Shoulder and elbow of a small desktop arm lie 90 mm apart, and this part joins them; measure from the shoulder axis and the part's mid-plane. At the shoulder a 20 mm servo horn with four M3 threads on a 14 mm circle and a centre screw lands 13 mm to the right and drives with up to 2.5 N m, while a flanged bush, 5 × 6 × 3.5 mm, sits 13 mm to the left under as much as 220 N; at the elbow an M4 pivot screw comes in from each side, through a spacer that lands 13 mm out. A crank's screw sweeps 1 mm outside the left face, and a 5 mm hose and a 5 mm sleeve of leads must come in from the front near the elbow, form a loop behind and be tied to the part below it, in dry rooms, on 2,000 arms a year.

Both joints are held from two sides, so the part is a channel: two ears and a web, laser-cut from 2 mm 5052-H32 and bent twice, 26 mm wide outside. The open back lets in screws and hose.

The right ear has four holes for the horn's screws and a 6.5 mm hole for its centre screw. The left ear repeats the four holes, so that a hex key reaches the screws through it. They leave 2.3 mm round the bush's seat. The 220 N press on 6 × 1.7 mm of sheet, as the seat's lead-in takes 0.3 mm: 22 MPa. The seat is reamed for a light press fit. The two front screw holes in each ear start 1.4 mm (upper) and 2.9 mm (lower) from the bend, where 2 mm sheet wants about 4 mm, and bending would pull them out of round: they are cut at 2.5 mm and drilled to 3.4 mm after bending.

The elbow's spacers land on the outer faces, so its M4 threads are clinch nuts on the inside. The ears taper from 10.5 mm radius at the shoulder to 8 mm at the elbow.

The web stops short of the elbow, and a notch 11 mm wide and 6 mm deep in its head passes hose and sleeve side by side. Both slide there as the elbow moves, and sharp laser-cut edges would chafe them: the notch's edges are rounded to 0.5 mm on both faces. Two holes in the left wall take their tie.

CAD program (CadQuery, mm):

```python
"""Upper arm."""

from math import acos, atan2, cos, degrees, hypot, radians, sin, sqrt
import cadquery as cq

UPPER_ARM = 90  # shoulder to elbow
T = 2
BEND_R = T  # the least that 5052-H32 bears
BEND = BEND_R + T
M2, M3, M4 = 2, 3, 4
CLEAR = {M2: 2.2, M3: 3.4, M4: 4.2}
CLINCH_NUTS = {M3: (4.2, 6.3, 1.5), M4: (5.4, 7.9, 2)}
ELBOW_NUT_HOLE = CLINCH_NUTS[M4][0]
TIE_HOLE = 2.4
TIE_SPAN = 5.2
LEAD_IN = 0.3
SEAT = 0.01  # tight or loose on a ring or bush; flanges and shoulders hold each one in
HORN_PCD = 14
IDLER_BUSH = (5, 6, 3.5, 10, 0.5)  # plain polymer bush of the shoulder: 220 N at stall are 26 MPa of its 80, on the 1.7 mm that the seat backs
IDLER_SEAT = IDLER_BUSH[1] - SEAT
KEY_HOLE = 6.5
ARM_W, ARM_WEB_Y, ARM_WEB_Z, ARM_WEB_TILT = 26, -12, (-1.5, 76), 1.5
ARM_EAR_R, ARM_TOP_R, ARM_TAPER_Z = 10.5, 8, 35
ARM_ELBOW = (-UPPER_ARM * sin(radians(ARM_WEB_TILT)), UPPER_ARM * cos(radians(ARM_WEB_TILT)))
ARM_HOLES = [(-2, 63), (-2, 74)]  # spare, in both ears
ARM_NOTCH = (11, 6)  # width and depth at the web's head, for hose and sleeve side by side
ARM_NOTCH_EDGE_R = 0.5  # hose and sleeve slide on these edges
ARM_TIE = (0, 24)  # y, z of the tie that holds them on the left wall


def polar(radius, angle):
    return radius * cos(radians(angle)), radius * sin(radians(angle))


def circle_of(diameter, start=45):
    return [polar(diameter / 2, start + 90 * k) for k in range(4)]


def tangent(point, centre, radius, side):
    """Where a line from point touches the circle; side 1 lies anticlockwise of point."""
    du, dv = point[0] - centre[0], point[1] - centre[1]
    u, v = polar(radius, degrees(atan2(dv, du) + side * acos(radius / hypot(du, dv))))
    return centre[0] + u, centre[1] + v


def mirrored(*half):
    """A whole outline from the corners of its right half."""
    return [*half, *[(-u, v) for u, v in reversed(half)]]


(foot, head), half, root = ARM_WEB_Z, ARM_W / 2 - BEND, ARM_WEB_Y + BEND
notch, depth = ARM_NOTCH[0] / 2, ARM_NOTCH[1]


def bend(side):
    """The square bend between the web and the left (-1) or right (1) wall."""
    outer, inner = BEND * sin(radians(45)), BEND_R * sin(radians(45))
    return (
        cq.Workplane("XY", origin=(0, 0, foot))
        .moveTo(side * half, root - BEND)
        .threePointArc((side * (half + outer), root - outer), (side * (half + BEND), root))
        .lineTo(side * (half + BEND_R), root)
        .threePointArc((side * (half + inner), root - inner), (side * half, root - BEND_R))
        .close()
        .extrude(head - foot)
    )


def wall(side):
    """The left (-1) or right (1) wall of the channel; sketched in y, z."""
    waist = (ARM_EAR_R, ARM_TAPER_Z)
    ear_end = -sqrt(ARM_EAR_R**2 - root**2)
    top_end = ARM_ELBOW[1] - sqrt(ARM_TOP_R**2 - (root - ARM_ELBOW[0]) ** 2)
    sketch = (
        cq.Workplane("YZ", origin=(side * (ARM_W / 2 - T), 0, 0))
        .moveTo(root, ear_end)
        .threePointArc((0, -ARM_EAR_R), (ARM_EAR_R, 0))
        .lineTo(*waist)
        .lineTo(*tangent(waist, ARM_ELBOW, ARM_TOP_R, 1))
        .threePointArc((ARM_ELBOW[0], ARM_ELBOW[1] + ARM_TOP_R), (root, top_end))
        .close()
        .pushPoints(circle_of(HORN_PCD) + ARM_HOLES)
        .circle(CLEAR[M3] / 2)  # 25T disc horn; on the left, ways for the key; the horn's front two are cut at 2.5 and drilled after bending
        .pushPoints([ARM_ELBOW])
        .circle(ELBOW_NUT_HOLE / 2)
        .pushPoints([(0, 0)])
        .circle((KEY_HOLE if side > 0 else IDLER_SEAT) / 2)
    )
    if side < 0:
        ties = [(ARM_TIE[0] + way * TIE_SPAN / 2, ARM_TIE[1]) for way in (-1, 1)]
        sketch = sketch.pushPoints(ties).circle(TIE_HOLE / 2)
    return sketch.extrude(side * T)


arm = (
    cq.Workplane("XZ", origin=(0, ARM_WEB_Y + T, 0))
    .polyline(mirrored((4, foot + 2.5), (5.5, foot), (half, foot), (half, head), (notch + 1, head), (notch, head - depth)))
    .close()
    .extrude(T)
)
for u, v, radius in ((4, foot + 2.5, 1), (5.5, foot, 0.5), (notch + 1, head, 1), (notch, head - depth, 2)):
    corners = cq.selectors.BoxSelector((-u - 0.1, ARM_WEB_Y - 1, v - 0.1), (u + 0.1, 0, v + 0.1))
    arm = arm.edges("|Y").edges(corners).fillet(radius)
arm = arm.edges("|X").edges(">>Z[-2]").fillet(ARM_NOTCH_EDGE_R)  # from the notch's floor it runs on up the sides and along the head

for side in (-1, 1):
    arm = arm.union(bend(side)).union(wall(side))

# The countersink at the mouth of the reamed seat
arm = arm.edges(cq.selectors.NearestToPointSelector((-ARM_W / 2, 0, 0))).chamfer(LEAD_IN)

result = arm
```
